Joint between a leg and a landing skid on a 20 kg drone. Both are carbon tubes of 16 mm outside diameter, and their axes meet at a right angle; take that crossing as datum. The leg's end rests on the skid tube. It leans 30 degrees from the vertical, across the skid. The skid runs straight through.

The ground is 18 mm below the skid's axis. A foam sleeve on the skid begins 22.6 mm from the leg's axis on one side and is 272 mm long; the skid stands on it. A second leg meets the skid 201 mm away on the other side, and both legs are held rigidly about 0.4 m up. The tubes are thin-walled and may not be drilled, and a broken leg must be replaceable in the field with a hex key.

Worst case is a 2 g landing on one skid, which puts 196 N upward on this joint. It comes up through the foam, whose middle is 159 mm from the leg's axis, and so also loads the joint with a moment of 31 N m: 27 N m bends it in the plane of both axes, and 16 N m turns it about the leg. Mud, water and warm ash are normal. 240 a year.

The tubes may not be drilled, so the joint has to grip them. I print it in PA12, which makes the crossing bores and the slit in one piece without a tool.

A 1.5 mm slit runs through the leg's socket and down into the skid's bore, in the plane of both axes. Two M3 bolts, 15 mm from each axis, close it and so clamp both tubes at once. The nuts sit in hexagonal pockets, so one hex key does the job.

The skid part is 23 mm across, a 3.5 mm wall, and clears the ground by 6.5 mm. It is 42 mm long and ends 1.6 mm short of the foam. The socket reaches 36 mm up from the skid's axis. Of the 196 N, 170 N runs along the leg straight onto the skid tube, and the grip carries the 98 N across it. The bending is the heavier load. Skid and leg are equal tubes, so by their lengths the leg takes about half of the 27 N m, 13.5 N m, if the joint is stiff. In the 28 mm of socket above the skid tube that is a pair of forces of about 720 N, 18.7 mm apart. The 16 N m about the leg stays mostly in the skid, since the leg twists far more easily than the skid bends. I have not shown that the printed socket bears this: before the batch is made, load a skid on two legs with 196 N at the middle of each foam sleeve.

CAD program (CadQuery, mm):

```python
"""Skid tee. The axes cross at the origin; x runs along the skid and z up the leg, 30 degrees off the vertical."""

import math

import cadquery as cq

LEG_D = 16
TEE_D, TEE_L, TEE_H, TEE_BOLT, TEE_BOSS, TEE_SEAT, PRINT_SLIT = 23, 42, 36, 15, 10, 5.5, 1.5
CLEAR = {2.5: 2.9, 3: 3.4, 4: 4.5, 6: 6.6}

bolts = [(TEE_BOLT, TEE_BOLT), (-TEE_BOLT, TEE_BOLT)]

tee = cq.Workplane("YZ").circle(TEE_D / 2).extrude(TEE_L / 2, both=True)
tee = tee.union(cq.Workplane("XY").circle(TEE_D / 2 - 0.5).extrude(TEE_H))
tee = tee.union(
    cq.Workplane("XZ")
    .center(0, TEE_BOLT)
    .slot2D(2 * TEE_BOLT + TEE_BOSS, TEE_BOSS)
    .extrude(TEE_SEAT + 3, both=True)
)
tee = tee.cut(cq.Workplane("YZ").circle(LEG_D / 2).extrude(TEE_L / 2, both=True))
tee = tee.cut(cq.Workplane("XY").circle(LEG_D / 2).extrude(TEE_H))
tee = tee.cut(cq.Workplane("XY").box(TEE_L, PRINT_SLIT, TEE_H, centered=(True, True, False)))
tee = tee.cut(cq.Workplane("XZ").pushPoints(bolts).circle(CLEAR[3] / 2).extrude(TEE_D / 2, both=True))
tee = tee.cut(
    cq.Workplane("XZ", origin=(0, TEE_SEAT, 0)).pushPoints(bolts).circle(6.2 / 2).extrude(-TEE_D)
)
tee = tee.cut(
    cq.Workplane("XZ", origin=(0, -TEE_SEAT, 0))
    .pushPoints(bolts)
    .polygon(6, 2 * 2.9 / math.cos(math.pi / 6))
    .extrude(TEE_D)
)

result = tee
```
